- Cools a vision processor that gives off 3 W inside a closed robot, without a fan. Keep its can below 100 °C in air of 45 °C.
- Datum: floor under the robot's centre; x right, y ahead, z up, in mm.
- Processor module: bonded from below at z 37.5, over x −17 to 25 and y 94 to 114. This part carries its 14 g.
- Chassis bosses: tops at z 37.5, at (−27.5, 97.5) and (35.5, 97.5), each for an ST2.9 thread-forming screw.
- Above: a circuit board, underside at z 66, which nothing may touch.
- Ahead: cables pass from y 123 on.
- Behind: the battery bay's wall, which reaches y 90.7 and stands up to z 59.9.
- Knocks as the robot runs into furniture.
- One per robot, 300,000 a year.

Three watts in still air need surface. Nine fins, 22 mm high and 28 mm long, give about 0.011 m², and base and edges bring it to some 0.013 m². At 5 W/m²K the rise is 3 / (5 × 0.013) = 46 K, so about 91 °C in air of 45 °C. The battery bay's wall, about 2 mm behind the fins, hinders the air, and at 4.2 W/m²K the can would already reach 100 °C. That is close enough to need a test.

Die-cast A380 makes fins, base and fixing ears in one shot. The fins are 2.6 mm thick at the foot and lean 1.5° a side so that they leave the die, which opens the gaps from 3.5 to about 4.6 mm at the top.

The base is 2.5 mm thick and overlaps the module on every side, so heat spreads to the outer fins. An ear at each end takes a screw into its boss. The fins stop at z 62, 4 mm below the board.

The model, in CadQuery:

```python
"""Heat sink."""

import cadquery as cq

CLEAR = 3.2
BOARD_Z = 66
SINK, FINS, VISION_SCREWS = (-22, 30, 92, 121), 9, [(-27.5, 97.5), (35.5, 97.5)]
POST_Z = 37.5  # top of the short bosses


def make_heat_sink():
    """Spreads the vision module's 3 W."""
    x0, x1, y0, y1 = SINK
    pitch, top = (x1 - x0 - 3.4) / (FINS - 1), POST_Z + 2.5
    x, y = (x0 + x1) / 2, (y0 + y1) / 2
    (left, screw_y), (right, _) = VISION_SCREWS

    plate = cq.Sketch().rect(x1 - x0, y1 - y0).vertices().fillet(1)
    fins = cq.Sketch().rarray(pitch, 1, FINS, 1).rect(2.6, y1 - y0 - 0.6).reset().vertices().fillet(1)

    sink = cq.Workplane("XY", origin=(x, y, POST_Z)).placeSketch(plate).extrude(top - POST_Z, taper=2)
    ears = (
        cq.Workplane("XY", origin=((left + right) / 2, screw_y, POST_Z))
        .slot2D(right - left + 7, 7)
        .extrude(top - POST_Z, taper=2)
    )
    blades = cq.Workplane("XY", origin=(x, y, top)).placeSketch(fins).extrude(BOARD_Z - 4 - top, taper=1.5)
    holes = (
        cq.Workplane("XY", origin=(0, 0, POST_Z))
        .pushPoints(VISION_SCREWS)
        .circle(CLEAR / 2)
        .extrude(top - POST_Z, taper=-3)
    )
    return sink.union(ears).union(blades).cut(holes)


result = make_heat_sink()
```
